Three level bars tie the two upright posts of an indoor robot together and locate its side covers, 3,000 a year. From the bar's middle, the posts stand at 80 mm to each side, directly behind it, and have 6 mm slots that take M5 slot nuts; on two of the three bars the covers' inner faces lie 173 mm to each side and must be stopped there, and the covers are screwed on from behind at 158 mm, where some adjustment is wanted. The bar has to pass through 23 x 23 mm windows in brackets beside the posts, and a person leaning on a cover puts up to 50 N on one end, in any direction.

Adjustable screws near the ends point to slotted profile: a slot nut slides to wherever the cover's fork lies, and no threads have to be placed. The 20 x 20 mm section with 6 mm slots passes the windows with 3 mm to spare each way.

I saw it to 346 mm, so that its two ends are the stops for the covers and no extra piece sets their spacing. The only other work is two 5.5 mm cross holes at ±80 mm for M5 screws into the posts. They run down the middle of the 6.2 mm slots, so they take almost nothing from the bending section.

The load is small: 50 N on a 93 mm overhang is 4.7 N m, about 6.4 MPa on a section of some 0.73 cm³. One length serves all three places.

CAD program (CadQuery, mm):

```python
"""Crossbar, drawn on end: its length lies along z with its middle at the origin, and the posts are behind it, at +y. The side covers butt against its ends."""

import cadquery as cq

CLEAR = {2.5: 2.9, 3: 3.4, 4: 4.5, 5: 5.5, 6: 6.6}  # clearance holes by thread
INSERT_WALL = 3
POCKET_X = 176
POST_X = 80
PROFILE = 20
CORE_D = 5
CROSSBAR_L = 2 * (POCKET_X - INSERT_WALL)


def t_slot_bar(length):
    """Slotted aluminium profile of the 20 series, slot 6, with a screw port in each cell."""
    slot = [(-3.1, 10), (-3.1, 8.2), (-5.5, 8.2), (-5.5, 6.6), (-2.9, 4), (2.9, 4), (5.5, 6.6), (5.5, 8.2), (3.1, 8.2), (3.1, 10)]
    profile = cq.Workplane("XY").box(PROFILE, PROFILE, length).edges("|Z").fillet(1.5)
    groove = cq.Workplane("XY").polyline(slot).close().extrude(length / 2, both=True)
    for a in (0, 90, 180, 270):
        profile = profile.cut(groove.rotate((0, 0, 0), (0, 0, 1), a))
    core = cq.Workplane("XY").circle(CORE_D / 2).extrude(length / 2, both=True)
    return profile.cut(core)


bar = t_slot_bar(CROSSBAR_L)
holes = (
    cq.Workplane("XZ")
    .pushPoints([(0, -POST_X), (0, POST_X)])
    .circle(CLEAR[5] / 2)
    .extrude(PROFILE / 2, both=True)
)

result = bar.cut(holes)
```
